Deionised water-glycol leaves a fuel cell stack through a port in an aluminium plate, at up to 95 °C and 1.5 bar gauge. It must never touch the aluminium, so a plastic liner carries it through the plate. Outside, the customer bolts on a flat manifold with a 42 mm bore, which lands metal on metal on the plate. Seal the manifold to the liner, and shut the gap round the liner.

All diameters are about the port's axis. The liner has a bore of 42 mm and is 46.4 mm outside over its first 6.5 mm. The hole in the plate is 49.8 mm. Round it the plate has a recess of 69.2 mm diameter, 3 mm deep from the outer face, and the liner ends level with the recess's floor.

The seal must stay in place while the manifold is off, and cover the recess nearly to its rim, so that little grit collects there. Quantity: 1,000 a year.

Two leak paths meet at the liner's end, and one EPDM moulding shuts both. EPDM stands hot water-glycol.

The face seal is a ring 4 mm thick in the 3 mm recess, so it is squeezed by 25% when the manifold lands. Its back bears on the liner's end and on the recess's floor. A cuff behind it, 2.2 mm thick and 4 mm deep, enters the 1.7 mm gap between liner and plate. That squeezes it by 23%, which also holds the seal in place with the manifold off. The cuff's tip narrows to 1 mm so that it finds the gap.

Rubber hardly compresses, so it needs somewhere to go. A plain ring from 42 to 68 mm across, 4 mm thick, would hold 9.0 cm³, and the recess has room for 7.1. Only a ring next to the bore, 6.8 mm wide at its root, is therefore full thickness. The rest is a skirt of 1.4 mm that covers the recess, with free space behind it. The seal fills about 78% of the room.

The part in CadQuery (millimetres):

```python
"""Coolant port seal."""

import cadquery as cq

PORTS = {
    "coolant out": (42, 68),
}
PORT_SEAL_T, PORT_RECESS = 4, 3  # the user's manifold lands on the plate, and squeezes the seals by 25%
SEAL_SKIRT_T = 1.4
SEAL_SEAT_W = 6
SEAL_FLANK = 0.8
SEAL_CUFF_WALL, SEAL_CUFF_DEPTH, SEAL_CUFF_LEAD = 2.2, 4, (0.6, 1.2)  # its cuff is squeezed by 23% between liner and plate
LINER_WALL = 3.5
LINER_PLAY = 0.4
LINER_TIP_WALL = 2.2


def row(count, pitch, middle=0):
    return [middle + (k - (count - 1) / 2) * pitch for k in range(count)]


def seal_seat(bore):
    """The back of a port seal: a seat that bears on the liner's end and on the floor of the recess, and a cuff that shuts the gap between them."""
    skirt, tip, (ease, lead) = PORT_RECESS - PORT_SEAL_T + SEAL_SKIRT_T, PORT_RECESS + SEAL_CUFF_DEPTH, SEAL_CUFF_LEAD
    inner, outer = row(2, SEAL_CUFF_WALL, (LINER_TIP_WALL + LINER_WALL + LINER_PLAY) / 2)
    cuff = [(outer, PORT_RECESS), (outer, tip - lead), (outer - ease, tip), (inner + ease, tip), (inner, tip - lead), (inner, PORT_RECESS)]
    profile = [(0, skirt), (SEAL_SEAT_W + SEAL_FLANK, skirt), (SEAL_SEAT_W, PORT_RECESS), *cuff, (SEAL_FLANK, PORT_RECESS)]
    return (
        cq.Workplane("XZ")
        .polyline([(bore / 2 + x, z) for x, z in profile])
        .close()
        .revolve(360, (0, 0, 0), (0, 1, 0))
    )


def port_seal(name):
    """A moulded face seal about its port; the plate's face is z = 0. It covers the end of the liner, so that no fluid touches aluminium."""
    bore, rim = PORTS[name]
    return (
        cq.Workplane("XY", origin=(0, 0, PORT_RECESS - PORT_SEAL_T))
        .circle(rim / 2)
        .circle(bore / 2)
        .extrude(SEAL_SKIRT_T)
        .union(seal_seat(bore))
    )


result = port_seal("coolant out")
```
